Fan air leaves a cleanroom vehicle through level slots in a 1.5 mm coated steel panel. We need something behind each slot that hides the filter and keeps fingers and wiping cloths off it, while the air still gets out. The slots are 146 x 11 mm with round ends, 21.5 mm apart, in groups of three. Taking the panel's back as datum, the filter's pleats begin 9 mm behind it. The filter's frame comes forward to the panel and seals on it round the slots, with 164 x 146 mm clear inside. Its lower side runs 2.5 to 5.5 mm below the lowest slot, and has a notch there, 146 mm wide and 1.5 mm deep, for whatever is fixed to the panel. The panel ends 9.75 mm below that slot. A finger may push with 20 N. One vehicle has 12 slots, so make 300 a year.

The slat has to cover 11 mm of height within 9 mm of depth. A 13 mm blade leaning 30° inward rises 13 x cos 30° = 11.3 mm, just past the slot's upper edge, and ends 7.8 mm behind the panel. About 5 mm stays open for air between the blade and the foot of the slat above.

I use 1.5 mm DC01, laser-cut and bent once. It spot-welds to the steel panel and takes the same coating. The 9 mm foot fits the 10.5 mm land between two slots, and the 9.75 mm below the lowest one. There it passes under the filter's frame, in the notch that is as deep as the foot is thick. At 138 mm long, the slat leaves the slot's round ends open. If 30 mm of the blade takes the 20 N at its tip, the stress is 20 x 13 / (30 x 1.5²/6) = 23 MPa, far below yield.

The model, in CadQuery:

```python
"""Side slat."""

import math
import cadquery as cq

SKIN = 1.5
SIDE_SLOT = 146
SLAT = 13
SLAT_FOOT = 9
SLAT_ANGLE = 30


def spokes(pcd, *angles):
    return [(pcd / 2 * math.cos(math.radians(a)), pcd / 2 * math.sin(math.radians(a))) for a in angles]


slot = SIDE_SLOT

t, (rise, lean), (ny, nz) = SKIN, spokes(2 * SLAT, -SLAT_ANGLE)[0], spokes(2 * SKIN, -90 - SLAT_ANGLE)[0]
bend = (-t * math.tan(math.radians(SLAT_ANGLE / 2)), -t)
section = [(-SLAT_FOOT, 0), (0, 0), (rise, lean), (rise + ny, lean + nz), bend, (-SLAT_FOOT, -t)]

result = (
    cq.Workplane("YZ")
    .polyline(section)
    .close()
    .extrude(slot / 2 - 4, both=True)
    .edges(cq.selectors.NearestToPointSelector((0, 0, 0)))
    .fillet(2 * t)
    .edges(cq.selectors.NearestToPointSelector((0, *bend)))
    .fillet(t)
)
```
